Design the crank that turns a switch's moulded crossbar through 60° when a spring mechanism snaps over. Two links, one on each side, drive it through a common pin.

Taken from the crossbar's axis, in mm:

- Crossbar neck: 24 round with two flats 19 apart. The flats face 48° from the line to the pin, measured in the opening direction. The neck ends at a shoulder, against which the crank sits.
- Pin: 6 in diameter, 20 from the axis, held fast in the links; the crank swings on it.
- Links: inner faces 8.2 apart.
- Room for other moving parts: stay within 20 of the crossbar's axis or within 15 of the pin's.
- Load: an estimated 50 N m as the closing snap is stopped.
- Use: a few operations a year for 20 years, without service.
- Quantity: 1,500 a year.

The snap is the hard case: 50 N m at 20 mm is 2.5 kN on the pin. I laser cut the crank from C45 plate ground to 8 mm, which fills the space between the links and leaves 0.1 mm a side. Plate as rolled can be 0.3 mm over, and would then not go between them. The pin then bears with 2,500 / (6 × 8) = 52 MPa.

The outline is a belt round two discs, 34 mm at the crossbar and 14 mm at the pin. It leaves 4.9 mm of steel round the neck and nearly 4 mm outside the pin's hole, and stays inside the room given.

The bore copies the neck with 0.1 mm a side: 24.2 mm round, flats 19.2 mm apart. The flats carry the torque, and the gap takes glue, which spreads the load over the softer moulded neck.

Only the pin's hole needs to run well, so that alone is reamed, to 6.1 mm. Zinc plating keeps rust off.

CAD program (CadQuery, mm):

```python
"""Crank."""

import math
import cadquery as cq

PLAY, SLIP = 0.2, 0.1  # clearances in moulded or cut holes, and in reamed, broached or keyed ones
NECK_D = 24
NECK_FLATS = 19
FLATS_AT = 48
CRANK_T, CRANK_R, CRANK_HUB, CRANK_HEAD = 8, 20, 34, 14
LINK_PIN = 6


def flatted(d, flats, height):
    """A round bar with two flats."""
    bar = cq.Workplane("XY").circle(d / 2).extrude(height)
    return bar.intersect(cq.Workplane("XY").box(2 * d, flats, height, centered=(True, True, False)))


def make_crank():
    """On the flats of the crossbar's neck, whose axis is z; its pin lies on x."""
    hub, head = CRANK_HUB / 2, CRANK_HEAD / 2
    c = (hub - head) / CRANK_R  # the belt's sides touch both discs at this cosine from x
    s = math.sqrt(1 - c**2)
    neck = flatted(NECK_D + PLAY, NECK_FLATS + PLAY, CRANK_T)
    return (
        cq.Workplane("XY")
        .moveTo(hub * c, hub * s)
        .threePointArc((-hub, 0), (hub * c, -hub * s))
        .lineTo(CRANK_R + head * c, -head * s)
        .threePointArc((CRANK_R + head, 0), (CRANK_R + head * c, head * s))
        .close()
        .extrude(CRANK_T)
        .cut(neck.rotate((0, 0, 0), (0, 0, 1), FLATS_AT - 90))
        .faces(">Z")
        .workplane(origin=(CRANK_R, 0, 0))
        .hole(LINK_PIN + SLIP)
    )


result = make_crank()
```
